Each end of a servo motor's stator stack needs a part that keeps the coils off the iron and holds them in shape. One design must serve both ends. Heights are from the stack's end face.

- Stack: bore 79.6 mm, twelve teeth 11 mm wide; slots run from 41.2 to 52 mm out, measured along the tooth, with 3.5 mm mouths.
- Slots are lined with 0.18 mm paper, flush with the stack's ends.
- Coils: 48 turns of 0.8 mm wire on each tooth, needle wound under tension; 200 V.
- After winding, a T-shaped wedge 5.2 mm wide and 38 mm long is pushed into each slot from the end. It lies on the paper, shuts the mouth and stands 4 mm out of each end of the stack.
- A ring-shaped circuit board, 112 mm outside and 84 mm inside, rests at 10 mm on one end. Coil ends rise to it 48 mm from the axis.
- Rotor 78.6 mm; frame bore 116 mm.
- Class F varnish bake; flame-retardant.
- 6,000 a year.

The shape is a ring with twelve slots, two rows of walls and thin collars, and it must insulate. Moulding in flame-retardant PBT with 30% glass gives all that in one shot, and the glass helps it stand the wire's tension.

A 2 mm floor lies on the stack and lifts the end turns off the iron. From it a collar about 1.1 mm thick reaches 5 mm into each slot over the paper, so no bare edge is left where the paper ends. At the mouth the collar is open 5.4 mm to let the wedge in, and there the wedge covers the last 1 mm of edge on each side.

Guards 16 mm wide on the bore side and a twelve-sided wall outside keep the turns from sliding off the teeth. The wall is 1.8 mm thick at its foot and 10 mm high, so it also carries the board. The guards stop at 9 mm.

The bore is 80.6 mm, just behind the stack's, so the rotor passes. The walls have draft both ways from the face on the stack, where the mould parts.

The part in build123d (millimetres):

```python
"""Stator insulator. Lies on the stack's end (z = 0); a collar reaches into each slot, over the paper."""

from math import acos, atan2, cos, degrees, hypot, pi, radians, sin, tan
from build123d import *

DRAFT = tan(radians(1))
TEETH = 12
TOOTH_W = 11
SHOE_R = 41.2
YOKE_R = 52
SLOT_PAPER = 0.18
VARNISH = 0.02
WEDGE_W = 5.2
LINER, LINER_LAP, INSULATOR_T, INSULATOR_H = 1.3, 5, 2, 10
INSULATOR_BORE, INSULATOR_D = 80.6, 111
COIL_FROM = 42.5
COIL_TO = 50.7


def polar(r, angle):
    return r * cos(radians(angle)), r * sin(radians(angle))


def turned_by(point, angle):
    return polar(hypot(*point), degrees(atan2(point[1], point[0])) + angle)


def contour(points):
    """A turned outline with its corners broken, as (point, centre) in radius and z; with a centre, an arc leads to the point."""
    at, out = [Vector(p[0] / 2, p[1]) for p in points], []
    for k, point in enumerate(points):
        size = point[2] if len(point) > 2 else 0
        if not size:
            out.append((at[k], None))
            continue
        back, on = (at[k - 1] - at[k]).normalized(), (at[(k + 1) % len(at)] - at[k]).normalized()
        half = acos(back.dot(on)) / 2
        leg = size if size > 0 else -size / tan(half)
        out += [(at[k] + back * leg, None), (at[k] + on * leg, None if size > 0 else at[k] + (back + on).normalized() * (-size / sin(half)))]
    return out


def section(points):
    """The half section inside a closed turned outline, on the XZ plane."""
    path = contour(points)
    with BuildSketch(Plane.XZ) as sketch:
        with BuildLine():
            for (a, _), (b, centre) in zip(path, path[1:] + path[:1]):
                if centre is not None:
                    ThreePointArc(a, centre + ((a + b) / 2 - centre).normalized() * (a - centre).length, b)
                elif (b - a).length > 1e-6:
                    Line(a, b)
        make_face()
    return sketch.sketch


def flat(points, z=0):
    return Face(Wire.make_polygon([(*p, z) for p in points]))


def across(u, off):
    """A point u out along the first tooth, and off short of the middle of the slot after it."""
    return u, (u * sin(pi / TEETH) - off) / cos(pi / TEETH)


def other_side(points):
    """Their images beyond the middle of that slot."""
    return [turned_by((u, -v), 360 / TEETH) for u, v in points[::-1]]


def slot(inset, mouth=None):
    """The winding slot after the first tooth, inset from the iron; with a mouth of that width it is open to the bore."""
    side = [(SHOE_R + inset, TOOTH_W / 2 + inset), (YOKE_R - inset, TOOTH_W / 2 + inset)]
    if mouth:
        side, tip = [across(SHOE_R - 5, mouth / 2), across(SHOE_R + inset, mouth / 2), *side], []
    else:
        tip = [across(SHOE_R + inset, 0)]
    return [*side, across(YOKE_R - inset, 0), *other_side(side), *tip]


lean, on_paper, mouth = DRAFT * INSULATOR_H, SLOT_PAPER + 2 * VARNISH, WEDGE_W + 0.2
liner = loft([flat(slot(on_paper)), flat(slot(on_paper + 0.05), -LINER_LAP)], ruled=True)
room = [loft([flat(slot(LINER, mouth)), flat(slot(LINER - off, mouth + 2 * off), z)], ruled=True) for off, z in ((0.05, -LINER_LAP), (lean, INSULATOR_H))]
guard = loft([flat([(INSULATOR_BORE / 2 + off, -8 + off), (COIL_FROM - 0.4 - off, -8 + off), (COIL_FROM - 0.4 - off, 8 - off), (INSULATOR_BORE / 2 + off, 8 - off)], z)
              for off, z in ((0.1, 1), (0.1 + lean, INSULATOR_H - 1))], ruled=True)
twelve = lambda r, z: flat([polar(r / cos(pi / TEETH), (k + 0.5) * 360 / TEETH) for k in range(TEETH)], z)
with BuildPart() as insulator:
    loft([twelve(COIL_TO + 2.2, 0), twelve(COIL_TO + 2.2 - lean, INSULATOR_H)], ruled=True)
    loft([twelve(COIL_TO + 0.4, INSULATOR_T), twelve(COIL_TO + 0.4 + lean, INSULATOR_H)], ruled=True, mode=Mode.SUBTRACT)
    revolve(section([(INSULATOR_BORE, 0), (INSULATOR_D, 0), (INSULATOR_D, INSULATOR_T), (INSULATOR_BORE, INSULATOR_T)]), Axis.Z)
    Cone(INSULATOR_BORE / 2, INSULATOR_BORE / 2 + 0.05, INSULATOR_T, align=(Align.CENTER, Align.CENTER, Align.MIN), mode=Mode.SUBTRACT)
    with PolarLocations(0, TEETH):
        add([liner, guard])
    for half in room:
        with PolarLocations(0, TEETH):
            add(half, mode=Mode.SUBTRACT)

result = insulator.part
```
